A 23 kg mowing robot crawls between vines at 0.25 m/s, on grass, mud and stones. Design its tyre.

- Rim: two bolted halves with a seat of 124 mm diameter. The flanges stand 38 mm apart, 131.6 mm across and 2.5 mm thick. The tyre is fitted before the halves close.
- Rolling radius 88 mm: the drive turns at 27 rpm.
- Room for the tyre: 185 mm diameter and 52 mm width.
- One wheel may carry 115 N and pull with 45 N. The robot climbs 20 % slopes forwards and backwards.
- Thorns, wire ends and pruned wood are common, and nobody is there to mend a puncture.
- 400 a year.

With thorns and no attendant, air is out. The tyre is solid natural rubber, 22 mm thick from seat to tread base, which is ample for 115 N.

It must not creep on the rim. Its bore is 123 mm, so the 124 mm seat stretches it, and its beads are 39 mm wide, so the closing flanges squeeze 0.5 mm on each side. Pockets in the sidewalls take the flanges flush.

For grip there are 4.5 mm lugs, 24 in each of two staggered rows, set at 40° to the axle so that they form chevrons. The body is 48 mm wide.

At this volume a compression mould suits: two side plates and six tread segments that draw outward, parted along the grooves. The lugs' flanks slope by 25°. On lugs set at 40° they leave a segment up to atan(tan 25° / cos 40°) = 31° from its line of draw. A sixth of the tread reaches 30°; a quarter would reach 45° and hold the rubber.

CAD program (CadQuery, mm):

```python
"""Tyre."""

import math
import cadquery as cq

SIDES = (1, -1)
WHEEL_R = 88
TYRE_W, TYRE_BED_R, TREAD_H, TREAD_COUNT, TREAD_ANGLE, TREAD_DRAFT = 48, 62, 4.5, 24, 40, 25  # the lugs' flanks slope enough to leave six mould segments
CORE_W = 21.5
CORE_R = 66
CORE_WALL = 2.5
TYRE_GRIP = 0.5  # the cores stretch the tyre and squeeze its beads by this much
SIDE_RING_R, SIDE_RING_W = (71.5, 75.5), 1.6  # raised rings on the sidewalls


def outline(corners):
    """A closed XZ profile from corners (u, v, radius), the first one sharp."""
    spots = [cq.Vector(u, v) for u, v, _ in corners]
    profile = cq.Workplane("XZ").moveTo(spots[0].x, spots[0].y)
    for k in range(1, len(spots)):
        spot, radius = spots[k], corners[k][2]
        into = (spot - spots[k - 1]).normalized()
        out = (spots[(k + 1) % len(spots)] - spot).normalized()
        reach = radius * math.tan(into.getAngle(out) / 2)
        start, end = spot - into * reach, spot + out * reach
        profile = profile.lineTo(start.x, start.y)
        if radius:
            profile = profile.tangentArcPoint((end.x, end.y), relative=False)
    return profile.close()


def make_tyre():
    crown, half = WHEEL_R - TREAD_H, TYRE_W / 2
    band = (
        cq.Workplane("XZ")
        .moveTo(WHEEL_R - 3.5, 3.5 - half)
        .threePointArc((WHEEL_R, 0), (WHEEL_R - 3.5, half - 3.5))
        .lineTo(70, half - 3.5)
        .lineTo(70, 3.5 - half)
        .close()
        .revolve(360, (0, 0), (0, 1))
    )
    lug = (
        cq.Workplane("ZX", origin=(0, WHEEL_R - 12, 0))
        .transformed(offset=(-2.5, -10.5, 0), rotate=(0, 0, TREAD_ANGLE))
        .center(48 / 2, 0)
        .rect(48, 15.5)
        .extrude(13, taper=TREAD_DRAFT)
        .intersect(band)
    )

    bead = CORE_W - CORE_WALL + TYRE_GRIP
    side = [(TYRE_BED_R - TYRE_GRIP, bead, 0), (CORE_R, bead, 0), (CORE_R, CORE_W, 0), (CORE_R + 3, half, 4), (crown - 5, half, 4), (crown - 1.5, half - 2.5, 1), (crown, 8, 60)]
    rings = (
        cq.Workplane("XZ")
        .pushPoints([(r, s * (half - 0.2)) for r in SIDE_RING_R for s in SIDES])
        .circle(SIDE_RING_W / 2)
        .revolve(360, (0, 0), (0, 1))
    )
    tyre = (
        outline([*side, *[(r, -z, f) for r, z, f in reversed(side)]])
        .revolve(360, (0, 0), (0, 1))
        .union(rings)
    )

    for row, start in ((lug.mirror("XY"), 0), (lug, 180 / TREAD_COUNT)):  # two staggered rows make the chevrons
        lugs = cq.Workplane("XY")
        for k in range(TREAD_COUNT):
            lugs.add(row.rotate((0, 0, 0), (0, 0, 1), start + k * 360 / TREAD_COUNT))
        tyre = tyre.union(lugs, clean=False)
    return tyre


result = make_tyre()
```
